The drive housing of a mains-powered feeder is an open-topped channel, 74 mm wide inside. This plate closes its rear and lets the magnet's cable in. Sizes run from the plate's front face, the centreline and the channel's floor.

- Floor: ends 20 mm behind. Two M4 bolts come up through it 11 mm behind, 20 mm either side, with 8 mm washers. They also hold a tail plate below, and a hand leaning on that pulls them down with 50 × 125/26, or about 240 N together.
- Two more nuts stand 8 mm in front, 20 mm either side.
- A vibrating deck passes 41 mm above the floor.
- Cable: 5.1 mm, entering 9 mm left and 16.5 mm up. Its snap-in bushing needs an 11 × 9.8 mm double-D hole and has a 2.1 mm groove.

The plate must be earthed. Room temperature is 15 to 35 °C. Quantity: 500 a year.

An angle does the job: an upright to close the channel, and a flange for the two bolts. It is laser-cut from 5052-H32 sheet, which bends without cracking, then bent once and anodised. Serrated washers under the nuts can bite through the anodising to earth it.

- The sheet is 2 mm thick, because the bushing's groove is 2.1 mm.
- The upright is 73 mm wide, 0.5 mm clear of each wall, and 37 mm high, 4 mm below the deck.
- The flange points rearward, since the two nuts in front are in the way. It is 17 mm long and lies flat on the floor, so the 240 N clamps it and does not bend it.
- The bolt holes start 8.75 mm behind the front face, and the bend ends at 4 mm, so bending does not distort them.
- The cable hole's flats stand upright and keep the bushing from turning.

CAD program (CadQuery, mm):

```python
"""Rear plate."""

import cadquery as cq

CLEAR = {3: 3.4, 4: 4.5, 6: 6.6}  # clearance holes by thread
BODY_H = 40
BODY_T = 3
END_W = 73
END_T = 2
END_FLANGE = 17
END_HOLE = 11
BOLT_Y = 20
END_H = BODY_H - BODY_T
FRONT_BOLTS = [(-END_HOLE, y) for y in (-BOLT_Y, BOLT_Y)]
CABLE_Y = 9
INLET_Z = 16.5
RELIEF_D = 11
RELIEF_FLATS = 9.8


def relief_hole():
    """The double-D hole of a strain relief bushing; its flats keep the cord from twisting."""
    return cq.Sketch().circle(RELIEF_D / 2).rect(2 * RELIEF_D, RELIEF_FLATS, mode="i")


plate = (
    cq.Workplane("XZ", origin=(0, END_W / 2, 0))
    .polyline([(0, 0), (0, END_H), (-END_T, END_H), (-END_T, END_T), (-END_FLANGE, END_T), (-END_FLANGE, 0)])
    .close()
    .extrude(END_W)
    .edges("|Y")
    .edges(cq.selectors.NearestToPointSelector((-END_T, 0, END_T)))
    .fillet(END_T)
    .edges("|Y")
    .edges(cq.selectors.NearestToPointSelector((0, 0, 0)))
    .fillet(2 * END_T)
    .copyWorkplane(cq.Workplane("XY"))
    .pushPoints(FRONT_BOLTS)
    .circle(CLEAR[4] / 2)
    .cutBlind(END_T)
)

inlet = cq.Workplane("ZY", origin=(0, CABLE_Y, INLET_Z)).placeSketch(relief_hole()).extrude(END_T)

result = plate.cut(inlet)
```
